Behind each ankle of a small walking robot, one part passes the roll servo's torque from the foot up to the box of the ankle pitch servo.

- Datum: the roll axis, and the top of the roll servo's dome; distances rearward from there.
- Servo horn: hub 7 mm across, from 0.3 to 4.1 mm; one arm, pointing up, 9 mm long, 5.6 mm wide tapering to 4.6 mm, from 2.7 to 4.1 mm. Its centre screw, head 3.8 mm, is driven from behind.
- Pitch servo's box: a flat end 16 mm wide and 14.4 mm high, 3.3 mm rearward. Its underside is 10.8 mm above the roll axis. The end has two pilots 14.25 mm above the axis, 7.5 mm apart.
- M2 × 5 screws, which need 3.4 mm of thread.
- The servo stalls at 0.15 N m.
- Dry indoor use; two a year.

Only 1.8 mm of height separates the horn's tip from the underside of the box, and the torque has to cross it. I make one plate 4.4 mm thick and 12 mm wide. The horn is glued into a pocket of its own shape, 3.6 mm deep, so that it drives by its arm. A 4.4 mm hole in the floor lets the screwdriver in.

Above the pocket the plate steps back to a lap 1.6 mm thick, which lies on the box's end. The step's shoulder bears on the underside of the box and takes the torque; the two screws clamp. Between pocket and shoulder 1.65 mm of wall remains. The lap less its screw holes sees under 8 MPa at stall.

It is PLA, printed outer face down. The layers run along the plate, in the plane of the torque, and the pocket is open upward.

The part in CadQuery (millimetres):

```python
"""Ankle horn bracket. Origin on the roll axis, 0.5 mm behind the top of the servo's dome; x points up, z rearward."""

import cadquery as cq

ANKLE_RISE = 18                 # ankle roll to ankle pitch
HORN_Z = 26.3
HORN_H = 3.8
HORN_HUB_D = 7
HORN_REACH, HORN_ROOT_W, HORN_TIP_W = 9, 5.6, 4.6      # the arm is clipped to fit the brackets
HORN_SEAT_D = 4.4
CLEAR = 2.3
FIT, LEAD_IN = 0.3, 0.3         # play in a pocket; chamfer at its mouth
END_PLAY = 0.7                  # play along the roll axis at the bearing in front of the roll servo
BOX_NEAR, BOX_FAR, BOX_W = 12, 23, 14.4
HOLE_PITCH = 7.5
LEAD_ROOM = 1.5
PLATE_T = 1.6
BOSS_H = 1.5
LINK_W = 12
LAP_T = 1.6
HORN_LINK_T = 4.4
IDLE_BRACKET_T = 2
IDLE_Z = -(LEAD_ROOM + PLATE_T + BOSS_H + END_PLAY)
BRACKET_END = 2.8
ROLL_Y = IDLE_BRACKET_T - LAP_T - BOX_NEAR - IDLE_Z     # backs of the roll servos, from the pitch axis next to them
HORN_BRACKET_Z = BOX_FAR + LAP_T - HORN_LINK_T - ROLL_Y


def link_plate(length, thickness):
    """The plate: an eye on the axis, and a shank along x."""
    r = LINK_W / 2
    return (
        cq.Workplane("XY")
        .moveTo(0, -r)
        .lineTo(length, -r)
        .lineTo(length, r)
        .lineTo(0, r)
        .threePointArc((-r, 0), (0, -r))
        .close()
        .extrude(thickness)
        .edges("|Z and >X").fillet(0.8)
    )


def horn_pocket(depth, thickness):
    """The horn is glued in and drives by its arm; its screw is reached through the link"""
    play = FIT / 2
    root, tip, reach = HORN_ROOT_W / 2 + play, HORN_TIP_W / 2 + play, HORN_REACH + play
    hub = HORN_HUB_D / 2 + play
    arm = (
        cq.Workplane("XY")
        .polyline([(0, -root), (reach, -tip), (reach, tip), (0, root)])
        .close()
        .extrude(depth)
    )
    return (
        cq.Workplane("XY")
        .circle(hub)
        .extrude(depth)
        .union(arm)
        .union(cq.Workplane(obj=cq.Solid.makeCone(hub + LEAD_IN, hub, LEAD_IN)))
        .union(cq.Workplane("XY").circle(HORN_SEAT_D / 2).extrude(thickness))
    )


def lap_room(shoulder, floor):
    """The step in the plate that the box is let into, rounded at its root.

    An open lap. Its shoulder bears on the box, so that the joint's torque passes by form and the screws only clamp.
    """
    return (
        cq.Workplane("XY", origin=(shoulder, 0, -1))
        .box(BOX_W, 2 * LINK_W, floor + 1, centered=(False, True, False))
        .edges("|Y").fillet(LEAD_IN)
    )


rise = ANKLE_RISE

screws_at = rise - HOLE_PITCH / 2
screws = (
    cq.Workplane("XY")
    .pushPoints([(screws_at, side * HOLE_PITCH / 2) for side in (1, -1)])
    .circle(CLEAR / 2)
    .extrude(HORN_LINK_T)
)

bracket = (
    link_plate(screws_at + BRACKET_END, HORN_LINK_T)
    .faces(">Z").edges().chamfer(0.4)
    .cut(lap_room(rise - BOX_W / 2, HORN_LINK_T - LAP_T))
    .cut(screws)
    .cut(horn_pocket(HORN_Z + HORN_H - HORN_BRACKET_Z, HORN_LINK_T))
)

result = bracket
```
